A pool cleaning robot has low tubes at front and rear that could ground on a drain cover. A small free roller under each must carry it across.

- The roller's axis lies 20 mm above the pool floor. On a flat floor the roller must not touch; the wheels carry the robot.
- The tube's skin is 15 mm above the floor there, and the roller has to reach well below it.
- It stands in a slot 6.2 mm wide and 39.4 mm long, with a roof 19.6 mm above the axis.
- Open-topped bearing slots, 4.4 mm wide, lie on both sides, from 3.3 to 7.7 mm off the middle plane. A cover closes them from above: its fingers, from 3.85 to 7.35 mm off the middle plane, end 2.2 mm above the axis and take the load when the roller is pushed up.
- Worst load: 75 N, when the robot is set down full of water on its two rollers.
- It runs wet, with grit and without grease.

With the axis at 20 mm, a radius of 18.5 mm leaves 1.5 mm to a flat floor and reaches 13.5 mm below the tube. It also clears the roof by 1.1 mm.

Acetal runs in water without grease, so disc and pivots can be one moulding, with no separate pin to rust or lose. The rim is 4.4 mm thick, which leaves 0.9 mm a side in the slot for grit, and its edge is rounded to climb onto a cover. Between rim and hub the web thins to 2.4 mm, to keep the sections even.

The pivots are 4 mm across and 14.6 mm over their ends. Each takes 37.5 N from the cover's finger, about 3.1 mm from its root: 116 N mm on 6.1 mm³, or 19 MPa, which acetal carries easily. A 1.6 mm hole runs through them, so that they don't sink or hold voids. The piece is symmetrical and parts in its middle plane; it can't be fitted the wrong way round.

The model, in CadQuery:

```python
"""Roller, built with its axis along Z and its middle plane at 0; in the robot the axis lies level."""

import cadquery as cq

roller_r = 18.5
roller_t = 4.4


def make_roller():
    half = roller_t / 2
    section = [(0.8, 0.5), (0.88, 7.3), (1.9, 7.3), (2, half + 0.3), (3, half + 0.3), (3.4, 1.2), (roller_r - 4, 1.2), (roller_r - 3.2, half),
               (roller_r, half)]
    return (
        cq.Workplane("XZ")
        .polyline(section + [(x, -z) for x, z in reversed(section)])
        .close()
        .revolve(360, (0, 0, 0), (0, 1, 0))
        .edges("%CIRCLE")
        .edges(cq.selectors.RadiusNthSelector(-1))
        .fillet(half - 0.1)
    )


result = make_roller()
```
